Ten backpack housings a year are wanted for an exoskeleton's electronics and batteries. The datum is the case's middle on the spine's rear face, y pointing down. The spine is 50 mm wide and has M4 threads at x = ±15, y = −120 and 60. Inside go a 170 × 104 mm power board (hole pitch 160 × 94) centred at y = −5, and a 100 × 72 mm computer (92 × 64) at y = −98. Two battery packs, 100 × 72 × 42 mm and 0.6 kg each, slide in from the sides at y = 92 until their inner ends reach x = ±28, where they meet 34 × 16 mm sockets. Each pack has a latch notch 3.4 mm deep, 80 mm out from the inner end, and a key groove in one edge, 5.4 mm wide and 3.2 mm deep, 8 mm from mid-thickness toward the lid. They are changed by hand, without tools. Eight cables leave: four of 6 mm, three of 3 mm and one of 4 mm, all with plugs already fitted. Each is gripped by a split rubber grommet, 14 mm square, made for a 2 mm wall. A lid closes the back.

Latches, bays, posts and ribs in one piece suit powder printing, and ten a year rule out a mould. PA12 also bends far enough for a built-in latch.

The case is 240 × 300 × 47 mm with 2 mm walls. The packs stick out 8 mm on each side for the fingers. Under each, a tongue cut from the floor, 26 mm wide and 3 mm thick, carries a 3 mm barb 32 mm from its root. A pack sliding in presses the barb clear and strains the root by 1.5 × 3 × 3 / 32² = 1.3%; the thumb presses farther out and strains it less. The tongue's end reaches past the wall for the thumb. A rib in each bay lets a pack in one way round only.

The floor is 5 mm thick along the spine, where the four screws pull. Boards stand on 8 mm posts, and four plain props under the power board take the push of its plugs. Cables lie in their split grommets in open 14 mm notches in the rim, so finished plugs need not pass through a hole.

CAD program (build123d, mm):

```python
"""Back case. Holds computer, power board and two battery bays; Y points down."""

from build123d import *

LEFT, RIGHT = 1, -1
POWER_PROPS = [(0, 45), (0, -41), (52, -5), (-52, -5)]  # posts under the board take the push of plugs and fuses
POWER_HOLES = (160, 94)
COMPUTER_HOLES = (92, 64)
SPINE_W = 50
CASE = (240, 300, 47)
CASE_Z = 1185
CASE_SCREW_Y = (-120, 60)
CASE_R = 18
BATTERY, BAY_Y, COMPUTER_Y, POWER_Y, STANDOFF = (100, 72, 42), 92, -98, -5, 8
BELT_Z = 1208
LUMBAR_PITCH = 30
WALL = 2
BOSS_D = 8
BOSS_H = 13
BOSS_IN = 4.4
PILOT_HOLE = 2.3
CLEAR = {2.5: 2.9, 3: 3.4, 4: 4.5, 5: 5.5, 6: 6.6, 10: 10.5}
HANG, STAND = (Align.CENTER, Align.CENTER, Align.MAX), (Align.CENTER, Align.CENTER, Align.MIN)
CUT = Mode.SUBTRACT


def up(z, x=0, y=0):
    return Plane((x, y, z), (1, 0, 0), (0, 0, 1))


def down(z, x=0, y=0):
    return Plane((x, y, z), (1, 0, 0), (0, 0, -1))


def four(size, x=0, y=0):
    return [(x + a * size[0] / 2, y + b * size[1] / 2) for a in (-1, 1) for b in (-1, 1)]


def pair(pitch, x=0):
    return [(x - pitch / 2, 0), (x + pitch / 2, 0)]


def holes(face, spots, d, depth, sink=0):
    """Holes into the face, countersunk to the diameter sink."""
    with Locations(face), Locations(*spots):
        Cylinder(d / 2, depth, align=HANG, mode=CUT)
        if sink:
            Cone(d / 2, sink / 2, (sink - d) / 2, align=HANG, mode=CUT)


def bosses(face, spots, d, high):
    with Locations(face), Locations(*spots):
        Cylinder(d / 2, high, align=STAND)


def screw_bosses(face, spots, high=BOSS_H):
    bosses(face, spots, BOSS_D, high)
    with Locations(face), Locations(*spots):
        Cylinder(PILOT_HOLE / 2, high - 1.5, align=STAND, mode=CUT)


NOTCH = 14
WAY_Z = CASE[2] - NOTCH / 2
CASE_WAYS = {**{(limb, side): ((side * x, y, WAY_Z), (side * way[0], way[1], 0), d) for side in (LEFT, RIGHT) for limb, x, y, way, d in (
                 ("leg", CASE[0] / 2, 36, (1, 0), 6), ("arm", 78, -CASE[1] / 2, (0, -1), 6), ("keypad", CASE[0] / 2, 12, (1, 0), 3))},
             ("pouch", LEFT): ((CASE[0] / 2, CASE_Z - BELT_Z, WAY_Z), (1, 0, 0), 4), ("camera", LEFT): ((54, -CASE[1] / 2, WAY_Z), (0, -1, 0), 3)}
LID_SCREWS = [(way * (CASE[0] / 2 - BOSS_IN), y) for way in (-1, 1) for y in (-125, -8)] + [(x, CASE[1] / 2 - BOSS_IN) for x in (-95, 95)]
BAY_X = CASE[0] / 2 - BATTERY[0] + 8
BAY_PLAY = 0.6
SOCKET = (12, 34, 16)
LATCH_X, TONGUE, TONGUE_ROOT, BARB, KEY, KEY_Z, CASE_SEAT = CASE[0] / 2 - 12, (58, 26, 3), 32, (7, 14, 3), (3, 4), 8, 5

wide, high, deep = CASE
bay = BATTERY[1] + BAY_PLAY
with BuildPart() as case:
    with BuildSketch():
        RectangleRounded(wide, high, CASE_R)
    extrude(amount=deep)
    with BuildSketch(up(WALL)):
        RectangleRounded(wide - 2 * WALL, high - 2 * WALL, CASE_R - WALL)
        with Locations(*((way * wide / 2, BAY_Y) for way in (-1, 1))):
            Rectangle(wide - 2 * BAY_X + 2 * WALL, bay + 2 * WALL, mode=CUT)
    extrude(amount=deep, mode=CUT)
    for way in (-1, 1):
        with Locations(up(WALL, way * wide / 2, BAY_Y)):
            Box(wide - 2 * BAY_X, bay, BATTERY[2] + BAY_PLAY, align=STAND, mode=CUT)
        with Locations((way * BAY_X, BAY_Y, WALL + BATTERY[2] / 2)):
            Box(8, SOCKET[1] + 0.4, SOCKET[2] + 0.4, mode=CUT)
        root = Plane((way * (LATCH_X - TONGUE_ROOT), BAY_Y, WALL), (way, 0, 0), (0, 0, 1))
        with BuildSketch(root):  # a tongue in the floor latches the battery; a thumb on its end frees it
            Rectangle(TONGUE[0], TONGUE[1] + 3, align=(Align.MIN, Align.CENTER))
        extrude(amount=-WALL, mode=CUT)
        with BuildSketch(root):
            with Locations((-12, 0)):
                RectangleRounded(TONGUE[0] + 12, TONGUE[1], 4, align=(Align.MIN, Align.CENTER))
            Rectangle(12, bay + 2 * WALL, align=(Align.MAX, Align.CENTER))
        extrude(amount=-TONGUE[2])
        with BuildSketch(Plane((way * LATCH_X, BAY_Y, WALL), (way, 0, 0), (0, -way, 0))):
            Polygon((0, 0), (BARB[0], 0), (1.5, BARB[2]), (0, BARB[2]), align=None)
        extrude(amount=BARB[1] / 2, both=True)
        with Locations((way * (BAY_X + wide / 2) / 2, BAY_Y + way * (bay - KEY[0]) / 2, WALL + BATTERY[2] / 2 + KEY_Z)):  # a rib lets the pack in one way round only
            Box(wide / 2 - BAY_X, *KEY)
    screw_bosses(down(deep), [(x, -y) for x, y in LID_SCREWS])
    posts = four(POWER_HOLES, 0, POWER_Y) + four(COMPUTER_HOLES, 0, COMPUTER_Y)
    bosses(up(WALL), posts, 7, STANDOFF)
    bosses(up(WALL, 0, POWER_Y), POWER_PROPS, 5, STANDOFF)
    holes(up(WALL + STANDOFF), posts, PILOT_HOLE, STANDOFF + 0.5)
    with BuildSketch(up(0, 0, sum(CASE_SCREW_Y) / 2)):  # the floor is thicker along the spine
        RectangleRounded(SPINE_W - 10, CASE_SCREW_Y[1] - CASE_SCREW_Y[0] + 24, 6)
    extrude(amount=CASE_SEAT)
    holes(down(0), [(x, -y) for x, _ in pair(LUMBAR_PITCH) for y in CASE_SCREW_Y], CLEAR[4], CASE_SEAT)
    with Locations(*(Plane(at, (0, 0, 1), way) for at, way, _ in CASE_WAYS.values())):
        Box(NOTCH, NOTCH, WALL, align=HANG, mode=CUT)

result = case.part
```
